A user sets the speed of an air gripper with this needle, which throttles a 1.2 mm hole whose edge lies 10 mm inside the body's face. Its holder has an M2.5 × 0.45 thread from 2.4 mm outside that face to 1.6 mm inside, then a 2.8 mm bore to 6.5 mm. The needle must shut the hole, open about 0.14 mm² after 1.25 turns, keep control for about four turns, and stay captive and airtight at 0.6 MPa over five turns out from the setting. A 2 mm lock nut goes on the outer end, which a screwdriver must reach; 20,000 a year.

An 8° included taper sets the feel. One turn withdraws it 0.45 mm, its diameter at the edge falls by 0.063 mm, and about 0.11 mm² more opens. At 1.25 turns that makes 0.14 mm². The tip is 0.95 mm across and leaves the hole after about 3.9 turns.

Behind the taper is a head of 2.74 mm, wider than the thread. It can't pass the holder's step, so the needle is captive. Its groove, 1.85 mm at the floor, holds an O-ring of 0.6 mm cord squeezed to 0.475 mm in the bore.

The needle is 17 mm long and stands 5.8 mm out of the body as set. That leaves 1.4 mm beyond the lock nut for the 0.5 mm screwdriver slot.

Free-cutting C360 brass suits so thin a turned piece. Thread, head and taper are cut in one chucking, so the taper runs true to the thread; nickel plating follows.

The model, in CadQuery:

```python
"""Needle. Its head is wider than its thread, so it can't be screwed or blown out of the housing.

The origin is on the slotted end and z points into the body, whose face lies at z = 5.8 as set.
"""

from math import radians, tan
import cadquery as cq

M2_5 = (2.5, 0.45, 2.05)
EDGE = 0.3  # broken edge at the thread's outer end
SMALL_EDGE = 0.2
SEAT_D = 1.2
CHAMBER_DEPTH = 10
HOUSING_BORE, HOUSING_BORE_Z = 2.8, 1.6
NEEDLE_OUT = 5.8
NEEDLE_SLOT_W, NEEDLE_SLOT_DEPTH = 0.5, 0.8
NEEDLE_TURNS_IN, NEEDLE_TURNS_OUT = 1.25, 5  # from its setting: in to the seat, out to the housing's shoulder
NEEDLE_L, NEEDLE_STEM_L = 17, NEEDLE_OUT + HOUSING_BORE_Z + NEEDLE_TURNS_OUT * M2_5[1]
NEEDLE_RELIEF_D, NEEDLE_RELIEF_W = 1.8, 1.1
NEEDLE_HEAD_D, NEEDLE_HEAD_L = HOUSING_BORE - 0.06, 2.6
NEEDLE_GROOVE_Z, NEEDLE_GROOVE_D, NEEDLE_GROOVE_W = NEEDLE_STEM_L + 0.6, 1.85, 0.8
NEEDLE_TAPER = 8  # degrees included
NEEDLE_TAPER_Z = NEEDLE_STEM_L + NEEDLE_HEAD_L
NEEDLE_SEAT_Z = NEEDLE_OUT + CHAMBER_DEPTH - NEEDLE_TURNS_IN * M2_5[1]  # where it has the seat's size
NEEDLE_ROOT_D, NEEDLE_TIP_D = (SEAT_D + 2 * (NEEDLE_SEAT_Z - z) * tan(radians(NEEDLE_TAPER / 2)) for z in (NEEDLE_TAPER_Z, NEEDLE_L))

# Half section, as (radius, z) from the slotted end to the tip
profile = [
    (0, 0),
    (M2_5[0] / 2 - EDGE, 0),
    (M2_5[0] / 2, EDGE),
    (M2_5[0] / 2, NEEDLE_STEM_L - NEEDLE_RELIEF_W),
    (NEEDLE_RELIEF_D / 2, NEEDLE_STEM_L - NEEDLE_RELIEF_W),
    (NEEDLE_RELIEF_D / 2, NEEDLE_STEM_L),
    (NEEDLE_HEAD_D / 2, NEEDLE_STEM_L),
    (NEEDLE_HEAD_D / 2, NEEDLE_GROOVE_Z),
    (NEEDLE_GROOVE_D / 2, NEEDLE_GROOVE_Z),
    (NEEDLE_GROOVE_D / 2, NEEDLE_GROOVE_Z + NEEDLE_GROOVE_W),
    (NEEDLE_HEAD_D / 2, NEEDLE_GROOVE_Z + NEEDLE_GROOVE_W),
    (NEEDLE_HEAD_D / 2, NEEDLE_TAPER_Z - SMALL_EDGE),
    (NEEDLE_HEAD_D / 2 - SMALL_EDGE, NEEDLE_TAPER_Z),
    (NEEDLE_ROOT_D / 2, NEEDLE_TAPER_Z),
    (NEEDLE_TIP_D / 2, NEEDLE_L),
    (0, NEEDLE_L),
]

slot = cq.Workplane("XY").box(HOUSING_BORE, NEEDLE_SLOT_W, NEEDLE_SLOT_DEPTH, centered=(True, True, False))

needle = cq.Workplane("XZ").polyline(profile).close().revolve(360, (0, 0, 0), (0, 1, 0)).cut(slot)

result = needle
```
